A slab lifter tilts on two steel pins. Each pin runs in a housing with one of these bushes at either end.

- Housing: 30 mm bore, 40 mm outside, 28 mm long.
- Pin: 24.9 mm, steel. It brings grease through a 3 mm hole whose centre nominally lies 1.5 mm from the housing's mid-length.
- Steel lugs turn beside the housing's end faces and may rub sideways. The tighter hinge leaves 2.5 mm a side. The other leaves 5.5 mm, for the scatter of the welded frames, and its pin, which has 0.4 mm of play each way in its keeper, can shift up to 3.9 mm either way along the housing from nominal.
- Load: up to 13 kN per hinge, shared by two bushes.
- Motion: slow quarter turns, many times a day, among water and stone grit.
- The yard must be able to renew it.
- Quantity: 600 a year.

Slow turning under load with grit about suits greased phosphor bronze. A flange on the bush keeps the steel lug off the steel housing, so one part takes both radial load and side thrust.

The flange is 2 mm thick, leaving 0.5 mm of play in the 2.5 mm gap, and its 40 mm diameter matches the housing. The seat is 8 mm long. Two bushes therefore leave 12 mm between them, and the 3 mm grease hole opens into that gap in both hinges. In the looser one the hole can end up 1.5 + 3.9 = 5.4 mm off centre, and at least 2.1 mm of its width still stays open. An 11 mm seat would leave a gap of only 6 mm and shut the hole there, with its edge 0.9 mm inside the bore.

The 25 mm bore carries over 9.6 mm, including the flange but not its 0.4 mm chamfer: 6,500 / (25 × 9.6) = 27 N/mm², which greased phosphor bronze bears in slow turning. The seat is turned to 30.05 mm for a press fit, with a 0.8 mm lead-in to start it square. Seat, flange and bore are turned in one chucking, which keeps them concentric and square.

CAD program (CadQuery, mm):

```python
"""Hinge bush. Its flange, on z = 0, is the thrust washer."""

import cadquery as cq

LEAD_IN = 0.8
HINGE_PIN_D = 25
BOSS_D = 40
BUSH_D = 30
BUSH_L = 8  # short enough to leave the pin's grease hole open in the looser hinge
BUSH_FLANGE = 2
BUSH_PRESS = 0.05

bore, seat, lead = HINGE_PIN_D / 2, (BUSH_D + BUSH_PRESS) / 2, LEAD_IN / 2
bush = (
    cq.Workplane("XZ")
    .polyline([
        (bore + lead, BUSH_FLANGE),
        (BOSS_D / 2, BUSH_FLANGE),
        (BOSS_D / 2, 0),
        (seat, 0),
        (seat, LEAD_IN - BUSH_L),
        (seat - LEAD_IN, -BUSH_L),
        (bore, -BUSH_L),
        (bore, BUSH_FLANGE - lead),
    ])
    .close()
    .revolve(360, (0, 0, 0), (0, 1, 0))
)

result = bush
```
